One plug meters the air into a vacuum lifter's head, and we need the seat it works in. Distances are inward from the outer face of a 4 mm front plate.

- Behind the plate is a chamber, 51 mm bore and 80 mm deep, at up to 40 kPa of vacuum. The plate has M4 threads on a 32 mm radius, 90 degrees apart.
- The plug has a 40 mm rim that must seal at 49 mm when shut. From the rim, a cone tapers outward from 35.7 to 33.3 mm over 9.5 mm, and must run in a 36 mm throat without touching.
- Its 9.9 mm stainless steel stem ends 39 mm outward of the rim and carries a 16 mm washer, which must land on the seat after 9 mm of opening. A spring and a 22 mm collar follow it, the collar 24.9 mm outward of the stem's end. Once the washer has landed, the spring gives and the plug opens 5 mm further, 14 mm in all.

With the plug clear, at least 450 mm² must stay open. Sixty a year.

The cone has only 0.15 mm of air around it, so the stem's guide and the throat must share one axis. I turn both in one set-up, from acetal, in which a steel stem slides dry and which damp doesn't corrode.

The seat is 54 mm long: a 5 mm flange, 74 mm across, and a 50 mm body that slips into the chamber. From outside, a cup 40 mm wide and 24 mm deep houses the washer and most of the spring, and the collar dips into it at full stroke. Then comes an 18 mm web with a 10 mm guide bore, and last the 36 mm throat, 12 mm deep. The web's outer face is 30 mm from the sealing end, so the washer lands after 39 − 30 = 9 mm.

Six ports of 10.5 mm pass the air through the web, 520 mm² in all. The landed washer covers 13 mm² of that, so 507 mm² stay open. On a 12.5 mm radius they stay inside the throat and leave 2 mm between neighbours. Four plain holes take the M4 screws.

The model, in FreeCAD:

```python
"""Valve seat. Screwed to the front plate on flange sealant.

z = 0 is the flange's outer face, 5 mm outside the plate's outer face; z points outward.
"""

import math
import FreeCAD as App
import Part
from FreeCAD import Vector

SEAT_FLANGE_D, SEAT_FLANGE_T, SEAT_D, SEAT_CUP_D, SEAT_CUP, SEAT_GUIDE_D, SEAT_GUIDE, SEAT_BORE, SEAT_THROAT = 74, 5, 50, 40, 24, 10, 18, 36, 12
SEAT_M, SEAT_BOLT_R, SEAT_PORT_D, SEAT_PORT_R, SEAT_PORTS = 4, 32, 10.5, 12.5, 6
SEAT_L = SEAT_CUP + SEAT_GUIDE + SEAT_THROAT
CLEAR = {4: 4.5, 5: 5.5, 6: 6.6, 8: 9, 10: 11, 12: 13.5, 16: 17.5}
UP, DOWN = Vector(0, 0, 1), Vector(0, 0, -1)


def polar(r, angle):
    return (r * math.cos(math.radians(angle)), r * math.sin(math.radians(angle)))


def ring(r, count, start=0):
    return [polar(r, start + 360 * k / count) for k in range(count)]


def drilled(at, along, d, depth):
    """A hole through a wall of that depth."""
    return Part.makeCylinder(d / 2, depth, at, along)


def half_section(outside, inside):
    """The section of a round piece from its contours, each a list of (diameter, z) in one direction."""
    points = [Vector(d / 2, 0, z) for d, z in outside + inside[::-1]]
    return Part.Face(Part.makePolygon(points + points[:1]))


SEAT_BOLTS = ring(SEAT_BOLT_R, 4, 45)
SEAT_OUTSIDE = [(SEAT_FLANGE_D - 1, 0), (SEAT_FLANGE_D, -0.5), (SEAT_FLANGE_D, -SEAT_FLANGE_T), (SEAT_D, -SEAT_FLANGE_T), (SEAT_D, 1 - SEAT_L), (SEAT_D - 2, -SEAT_L)]
SEAT_CUP_SIDE = [(SEAT_CUP_D, 0), (SEAT_CUP_D, -SEAT_CUP), (SEAT_GUIDE_D, -SEAT_CUP)]
SEAT_FACE_SIDE = [(SEAT_GUIDE_D, SEAT_THROAT - SEAT_L), (SEAT_BORE, SEAT_THROAT - SEAT_L), (SEAT_BORE, -SEAT_L)]
SEAT_HOLES = [
    *[drilled(Vector(x, y, 0), DOWN, CLEAR[SEAT_M], SEAT_FLANGE_T) for x, y in SEAT_BOLTS],
    *[drilled(Vector(x, y, SEAT_THROAT - SEAT_L), UP, SEAT_PORT_D, SEAT_GUIDE) for x, y in ring(SEAT_PORT_R, SEAT_PORTS)],
]

seat = half_section(SEAT_OUTSIDE, SEAT_CUP_SIDE + SEAT_FACE_SIDE).revolve(Vector(0, 0, 0), UP, 360)
seat = seat.cut(SEAT_HOLES)

result = seat
Part.show(result)
```
